Two parallel rods guide a small clamp jaw under the table of a laser engraver. Each rod passes through two fixed supports and carries a bush of the jaw and a coil spring between them.

- The supports' inner faces are 102 mm apart and their outer faces 106. Their holes are 5.5 mm.
- The jaw's brass bush has a bore of 5.1 and slides over 60 mm.
- The rod is pushed in from one end after the supports are fixed. It must then stay in place lengthwise, with a little float, and come out again for cleaning.
- It may extend at most 12 mm beyond each support.
- Someone may lean on the jaw: 20 N across a rod at mid-span.
- Smoke and soot, no oil.

The product takes two, so 2,400 a year.

Soot and no oil call for a bright surface that doesn't rust, sliding in brass. Drawn stainless 303 rod of 5 mm has that surface as bought and machines easily, so it is only sawn, faced, chamfered and grooved.

The bush leaves 0.1 of play on 5 mm. Under 20 N at the middle of 102 mm the rod bends 20 x 102³/(48 x 193,000 x 30.7) = 0.075 mm, less than that play, so the jaw keeps sliding.

A head at one end would still let the rod in, plain end first. But it must be wider than the 5.5 holes, so it would take thicker bar turned down, or an extra forming step. Instead there is a groove near each end, 3.2 in diameter and 0.65 wide, for a standard snap clip. The grooves start 107 apart, so each clip stands 0.5 off its support and the rod floats 1 mm in all. Beyond each groove 3.35 mm of rod remains, which makes the length 115 and the overhang 4.5. Chamfers of 0.5 lead the rod through holes, bush and spring.

CAD program (CadQuery, mm):

```python
"""Vice rod."""

import cadquery as cq

STEEL = 2
CLIP_D, CLIP_W = 3.2, 0.65  # groove for a clip DIN 6799 3.2
VICE_Y = (-60, 10)
VICE_END = 42
VICE_ROD_D = 5
VICE_GROOVE = 4
VICE_PLAY = 0.5
VICE_ROD_L = VICE_END - VICE_Y[0] + 2 * (STEEL + VICE_PLAY + VICE_GROOVE)
LEAD_IN = 0.5


def clip_groove(z):
    return cq.Workplane("XY", origin=(0, 0, z)).circle(CLIP_D).circle(CLIP_D / 2).extrude(CLIP_W)


half = VICE_ROD_L / 2
rod = (
    cq.Workplane("XY")
    .circle(VICE_ROD_D / 2)
    .extrude(half, both=True)
    .faces("<Z or >Z")
    .edges()
    .chamfer(LEAD_IN)
    .cut(clip_groove(half - VICE_GROOVE))
    .cut(clip_groove(VICE_GROOVE - half - CLIP_W))
)

result = rod
```
